An X-ray tube tilts between the two legs of a yoke. This part joins one leg to the tube's pivot and locks the tilt. Datum: the pivot's axis and the part's inner face; x points toward the yoke, z up.

1. The pivot runs in a 25 x 37 x 7 bearing, 3 to 10 outside the datum face.
2. A friction washer, 84 x 114, is pressed on the inner face with 430 N; the face must stay whole under it.
3. The yoke's leg is a bar 44 high, centred at z = -45. It starts at x = 64, with its inner face 10 outside the datum. M6 screws come through it.
4. A 6 mm plunger pin enters from outside by 5.5, at a radius of 51.5. It locks the tube at 0 and 90 degrees of tilt, where it stands 50 and 140 degrees below the x axis.
5. Loads: 113 N of weight and 30 N m about the pivot.
6. 150 a year.

The 10 mm between washer and yoke set the thickness, and 6061 plate fills it. The outline is laser-cut; seat, threads and lock holes follow on the mill.

Round the pivot the plate is a disc of 120 across, just larger than the friction washer. From there it drops to a tab behind the yoke's leg, with three M6 threads at x = 76 and 94. The load turns the tab with 113 x 0.082 + 30 = 39 N m, about 1.1 kN a screw, or 55 MPa over the thread's 20 mm².

The bearing's seat is 7 deep from outside. A 33 mm hole goes on through, so a lip 3 thick keeps the bearing from moving inward.

The two lock holes are reamed to 6.02, for little play at the pin, with a small countersink to guide it in. They are blind, 8 deep: the pin needs 5.5, and the last 2 keep the friction face whole.

The part in build123d (millimetres):

```python
"""Left cheek."""

import math
from functools import cache
from build123d import *

CHEEK_T = 10
TILT_Z = 45
COVER_R = 60
YOKE_SCREWS = [(76, -10), (76, 10), (94, 0)]
CHEEK_IN = 186
STOP_R = 51.5
STOP_ANGLE = -50
TILT_RANGE = [-10, 90]
TILT_LOCKS = (0, 90)
INDEX_HOLE = (6.02, 8)
CUT, O = Mode.SUBTRACT, [(0, 0)]


def bend(before, here, after, r):
    """Start, middle and end of the arc that rounds a corner."""
    a, b = (before - here).normalized(), (after - here).normalized()
    half = math.radians(a.get_angle(b)) / 2
    return here + a * r / math.tan(half), here + (a + b).normalized() * r * (1 / math.sin(half) - 1), here + b * r / math.tan(half)


def chain(arcs):
    """Arcs and the straights between them."""
    edges = []
    for (p, m, q), (n, _, _) in zip(arcs, arcs[1:]):
        if (p - q).length > 1e-6:
            edges.append(Edge.make_three_point_arc(p, m, q))
        if (q - n).length > 1e-6:
            edges.append(Edge.make_line(q, n))
    return Wire(edges)


def outline(corners, wall=0):
    """A face through corners (u, v) or (u, v, radius). With a wall, a clockwise outline's outer radii shrink and its inner ones grow."""
    points, arcs = [Vector(c[:2]) for c in corners], []
    for k, c in enumerate(corners):
        before, here, after = points[k - 1], points[k], points[(k + 1) % len(points)]
        outer = (before - here).cross(after - here).Z > 0
        arcs.append(bend(before, here, after, c[2] + (-wall if outer else wall) if len(c) > 2 and c[2] else 0))
    face = Face(chain(arcs + arcs[:1]))
    return face if face.normal_at().Z > 0 else -face


def polar(r, angle, at=(0, 0)):
    return at[0] + r * math.cos(math.radians(angle)), at[1] + r * math.sin(math.radians(angle))


def level(z, up=1):
    """The plane at height z; looking down, u stays x and v is -y."""
    return Plane((0, 0, z), (1, 0, 0), (0, 0, up))


def spots(plane, points):
    return [(plane.location if isinstance(plane, Plane) else plane) * Pos(p[0], p[1]) for p in points]


def prism(shape, start, stop, plane=Plane.XY, mode=Mode.ADD):
    """Extrudes an outline or a face from start to stop along the plane's normal."""
    extrude(plane.offset(start) * (outline(shape) if isinstance(shape, list) else shape), stop - start, dir=plane.z_dir, mode=mode)


def boss(d, start, stop, points=O, plane=Plane.XY, mode=Mode.ADD):
    with Locations(*spots(plane.offset(min(start, stop)), points)):
        Cylinder(d / 2, abs(stop - start), align=(Align.CENTER, Align.CENTER, Align.MIN), mode=mode)


def drill(places, d, depth, sink=0, counterbore=None):
    """Holes into the face at each place; sink is a 90 degree countersink's diameter, counterbore is (diameter, depth)."""
    top = (Align.CENTER, Align.CENTER, Align.MAX)
    with Locations(*places):
        Cylinder(d / 2, depth, align=top, mode=CUT)
        if sink:
            Cone(d / 2, sink / 2, (sink - d) / 2, align=top, mode=CUT)
        if counterbore:
            Cylinder(counterbore[0] / 2, counterbore[1], align=top, mode=CUT)


def bearing_seat(places, outside, width):
    """An N7 seat with a lead-in."""
    drill(places, outside - 0.02, width, sink=outside + 0.98)


def arc_slot(r, width, first, last, at=(0, 0)):
    """A curved slot whose round ends are centred at the angles first and last."""
    mid, h = (first + last) / 2, width / 2
    arcs = [[polar(r + h, a, at) for a in (first, mid, last)], [polar(r + h, last, at), polar(h, last + 90, polar(r, last, at)), polar(r - h, last, at)],
            [polar(r - h, a, at) for a in (last, mid, first)], [polar(r - h, first, at), polar(h, first - 90, polar(r, first, at)), polar(r + h, first, at)]]
    return Face(Wire([Edge.make_three_point_arc(*a) for a in arcs]))


TILT_SLOT = arc_slot(STOP_R, 6.4, STOP_ANGLE - TILT_RANGE[1], STOP_ANGLE - TILT_RANGE[0])


def yoke_cheek(side):
    """A cheek of the yoke. z runs outward along the pivot from the middle of the tube, and the inner face lies at z = 186.
    Side -1 is the left cheek, with the lock holes; it is mirrored at the end, so that -y is up. Side 1 is the other leg's, with a slot for a stop pin instead."""
    with BuildPart() as cheek:
        boss(2 * COVER_R, CHEEK_IN, CHEEK_IN + CHEEK_T)
        prism([(0, -60), (0, 58), (112, -8, 25), (112, -67, 6), (50, -67, 30)], CHEEK_IN, CHEEK_IN + CHEEK_T)
        top = level(CHEEK_IN + CHEEK_T)
        drill(spots(top, O), 33, CHEEK_T)
        bearing_seat(spots(top, O), 37, 7)
        drill(spots(top, [(x, z - TILT_Z) for x, z in YOKE_SCREWS]), 6, CHEEK_T)
        if side > 0:
            prism(TILT_SLOT, CHEEK_IN, CHEEK_IN + CHEEK_T, mode=CUT)
        else:
            drill(spots(top, [polar(STOP_R, STOP_ANGLE - tilt) for tilt in TILT_LOCKS]), *INDEX_HOLE, sink=7)
            mirror(about=Plane.XZ, mode=Mode.REPLACE)
    return cheek.part


@cache
def make_left_cheek():
    return yoke_cheek(-1)


result = make_left_cheek()
```
